Fitters look at a drive belt through a window in the floor of its aluminium box. We need a lid for that window.

Take the window's centre as datum. The window is 56 × 48 mm with 10 mm corners. Round it lies a recess of 78 × 56 mm with 14 mm corners, 4 mm deep. Two M4 threads stand in the recess on the long axis, 33.5 mm each side of the datum. The screws we stock for this are button heads, 2.2 mm high.

Nothing may stand out of the box's face, where it would catch on straps in the truck. The lid keeps dust and fingers out and carries no load. It comes off often, at venues. 900 a year.

A flat lid does the job, so I laser-cut it from 5052 sheet and anodise it black. There is nothing to bend or mill.

The recess sets the thickness. It is 4 mm deep and the screw heads take 2.2, which leaves 1.8. Sheet of 1.52 mm puts the heads 0.28 mm below the face; 2 mm sheet would push them out.

The outline is 77.2 × 55.2 mm with 13.6 mm corners. That is 0.4 mm of play all round, so the lid drops in without prying. It overlaps the window by 10.6 mm at the ends and 3.6 mm along the sides.

Two 4.5 mm holes, 67 mm apart, take the screws. The lid is the same either way round and either face up, so it can't be fitted wrongly.

The model, in build123d:

```python
"""Belt cover."""

import math
from build123d import *

CLEAR = {4: 4.5, 5: 5.5, 6: 6.6, 12: 13.5}
COVER_SEAT = (78, 56, 14)
COVER_T, COVER_PLAY, COVER_SPAN = 1.52, 0.4, 67


def ring(d, count, first=0):
    """Points on a circle."""
    return [(d / 2 * math.cos(math.radians(a)), d / 2 * math.sin(math.radians(a))) for a in (first + 360 / count * k for k in range(count))]


COVER_HOLES = ring(COVER_SPAN, 2)
COVER = (COVER_SEAT[0] - 2 * COVER_PLAY, COVER_SEAT[1] - 2 * COVER_PLAY, COVER_SEAT[2] - COVER_PLAY)

with BuildPart() as cover:
    with BuildSketch():
        RectangleRounded(*COVER)
        with Locations(*COVER_HOLES):
            Circle(CLEAR[4] / 2, mode=Mode.SUBTRACT)
    extrude(amount=COVER_T)

result = cover.part
```
